- Sets the distance of a leg press's press plate. The user pulls it out, slides a tube and pushes it back, with no tools.
- It passes through two 3 mm cheeks and the sliding tube between them, all with 9 mm holes on one axis.
- Datum: that axis, at the middle of the tube. The tube is 50 mm wide and 70 mm deep. The cheeks' outer faces are 29 mm either side, and their edges are 30 mm from the axis.
- The press plate stands across the tube's front end. At the shortest setting its face is 67 mm from the axis, and the tube runs 208 mm the other way, toward the seat.
- The feet push up to 1,150 N along the tube.
- It must not work out sideways as the frame swings.
- Bare hands, indoor air; 20,000 a year.

Pin, handle and lock can be one piece of bent wire. I use 8 mm S235 rod, zinc-plated, which slides easily in 9 mm holes. In double shear, 1,150 N gives 1,150 / (2 x 50) = 11.5 MPa.

The straight shank reaches 42 mm past the middle, so 13 mm stands out beyond the far cheek. On the near side the rod turns and runs 88 mm to a crossbar, which serves as the handle. Turned down, the crossbar lies on top of the tube. It then reaches 83 mm from the axis, so at the shortest setting the plate, at 67 mm, keeps it from lying down and locking on that side. There the user must lay it over toward the seat, where it locks in the same way.

Its end is bent back toward the shank and hangs over the tube's far side. If the pin creeps outward, this tail meets the tube after 7 mm, while the shank still passes through both cheeks.

All three bends share a 12 mm centre-line radius, so one wire-bending tool forms them.

The part in CadQuery (millimetres):

```python
"""Reach pin."""

import cadquery as cq

ROD = 8
REACH_PIN_PATH = [(0, 42), (0, -48), (88, -48), (88, 36), (60, 36)]
WIRE_R = 12
d = ROD
radius = WIRE_R

start, corner1, corner2, corner3, end = REACH_PIN_PATH

path = (
    cq.Workplane("XY")
    .moveTo(*start)
    .lineTo(corner1[0], corner1[1] + radius)
    .tangentArcPoint((radius, -radius))
    .lineTo(corner2[0] - radius, corner2[1])
    .tangentArcPoint((radius, radius))
    .lineTo(corner3[0], corner3[1] - radius)
    .tangentArcPoint((-radius, radius))
    .lineTo(*end)
)

bar = cq.Workplane("XZ", origin=(start[0], start[1], 0)).circle(d / 2).sweep(path)

result = bar
```
